Under the sloping rear roof of a survey drone sits a backup satellite receiver. It needs a cover that closes the roof above it and carries it.

- Roof: 1.3 mm wall, falling aft at about 22° and slightly curved fore and aft, flat across.
- Opening: a round hole of 25 mm, square to the slope, centred 82 mm behind the aircraft's middle.
- Receiver: a disc 22 mm across and 8 high, 8 g. Its flat top is stuck to the underside of the cover, level with the roof's inner face, and looks up through it.
- Satellite signals near 1.6 GHz must pass.
- Hard landings reach 25 g.
- It is a visible piece, out in sun, dew and drizzle. 120 a year.

The cover must pass radio and look clean, so it is plastic throughout, with no metal fastener near the receiver. I print it in resin with the show face up, which gives fine edges on a small piece, and paint it against the sun.

A plate 1.4 mm thick (1.5 mm measured upright), 30 mm along the slope and 44 across, follows the roof's curve with 0.1 mm for glue. It overlaps the hole by 2.5 mm fore and aft and by 9.5 mm at the sides, about 800 mm² of bond that also keeps water out. The receiver pulls with only 2 N in a hard landing.

Below the plate, a round spigot of 24.4 mm enters the hole with 0.3 mm of play all round and locates the cover while the glue sets. It ends level with the roof's inner face. Its end is flat, where the roof itself is curved, so the receiver's adhesive gets full contact. The corners have a 4 mm radius.

CAD program (CadQuery, mm):

```python
"""GNSS hatch. A radio-clear window over the second receiver, with a spigot that locates it."""

import math
import cadquery as cq

GLUE = 0.1
SEAM_X = 110
HULL_X = 120
ROOF = 61
ROOF_ROWS = ((0, 78, 14, 49, ROOF, 8, 12), (45, 78, 14, 49, ROOF, 8, 12), (60, 74.5, 14, 46.5, 59, 9, 14), (80, 68.5, 14, 44, 52.5, 11, 18), (95, 63, 14, 43.5, 46, 13, 20), (SEAM_X, 57.5, 14, 44, 39, 14, 21))
SHELL_STEP = 10  # between the sections of a shell
SHELL_DRAFT = 3  # degrees on the belt
SHELL_WALL = 1.3
HATCH_X, HATCH_L, HATCH_W, HATCH_T = 82, 30, 44, 1.5
HATCH_HOLE_D = 25


def eased(rows, x):
    """The row at x, on curves that pass through the given rows and never overshoot them."""
    rates = [[(v - u) / (b[0] - a[0]) for u, v in zip(a, b)] for a, b in zip(rows, rows[1:])]
    slopes = [rates[0], *([2 * p * q / (p + q) if p * q > 0 else 0 for p, q in zip(a, b)] for a, b in zip(rates, rates[1:])), rates[-1]]
    k = max([0, *(i for i in range(len(rows) - 1) if rows[i][0] <= x)])
    h = rows[k + 1][0] - rows[k][0]
    t = (x - rows[k][0]) / h
    return [(1 + 2 * t) * (1 - t) ** 2 * a + t * (1 - t) ** 2 * h * p + t * t * (3 - 2 * t) * b + t * t * (t - 1) * h * q for a, b, p, q in zip(rows[k], rows[k + 1], slopes[k], slopes[k + 1])]


def contour(rows, x, inset=0):
    """A quarter of the skin at x as (y, z): foot of the belt, then start, middle and end of the shoulder's arc and of the crown's."""
    _, width, shoulder, crown, height, *radii = eased(rows, abs(x))
    corners = [cq.Vector(width, 0), cq.Vector(width - shoulder * math.tan(math.radians(SHELL_DRAFT)), shoulder), cq.Vector(crown, height), cq.Vector(0, height)]
    points = [(width - inset, 0)]
    for before, corner, after, radius in zip(corners, corners[1:], corners[2:], radii):
        a, b = (before - corner).normalized(), (after - corner).normalized()
        half, inward = a.getAngle(b) / 2, (a + b).normalized()
        centre = corner + inward * (radius / math.sin(half))
        ways = [(corner + a * (radius / math.tan(half)) - centre).normalized(), inward * -1, (corner + b * (radius / math.tan(half)) - centre).normalized()]
        points += [(centre + way * (radius - inset)).toTuple()[:2] for way in ways]
    return points


def arch(rows, x, inset):
    """Belts, shoulders, flanks and crown of the section at x, closed along z = 0."""
    right = contour(rows, x, inset)
    p = right + [(-y, z) for y, z in reversed(right)]
    section = cq.Workplane("YZ", origin=(x, 0, 0)).moveTo(*p[0])
    for k in range(0, 12, 3):
        section = section.lineTo(*p[k + 1]).threePointArc(p[k + 2], p[k + 3])
    return section.lineTo(*p[13]).close().val()


def hull(inset=0):
    """The solid above the plane of the aircraft's arms, z = 0. The inset from the skin is measured in each upright cross-section, so it is less square to a slope. The solid runs on past the roof's ends."""
    wires = [arch(ROOF_ROWS, x, inset) for x in range(-HULL_X, HULL_X + 1, SHELL_STEP)]
    return cq.Workplane(obj=cq.Solid.makeLoft(wires))


def hatch_plane():
    """On the rear slope in the middle of the hatch, with z pointing out."""
    a, b, c = (eased(ROOF_ROWS, HATCH_X + d)[4] for d in (-1, 0, 1))
    return cq.Plane(origin=(HATCH_X, 0, b), xDir=(2, 0, c - a), normal=(a - c, 0, 2))


spigot = (
    cq.Workplane(hatch_plane())
    .workplane(offset=0.6)
    .circle(HATCH_HOLE_D / 2 - 0.3)
    .extrude(-0.6 - SHELL_WALL)
)

hatch = (
    cq.Workplane(hatch_plane())
    .placeSketch(cq.Sketch().rect(HATCH_L, HATCH_W).vertices().fillet(4))
    .extrude(5, both=True)
    .intersect(hull(-GLUE - HATCH_T))
    .cut(hull(-GLUE))
    .union(spigot)
)

result = hatch
```
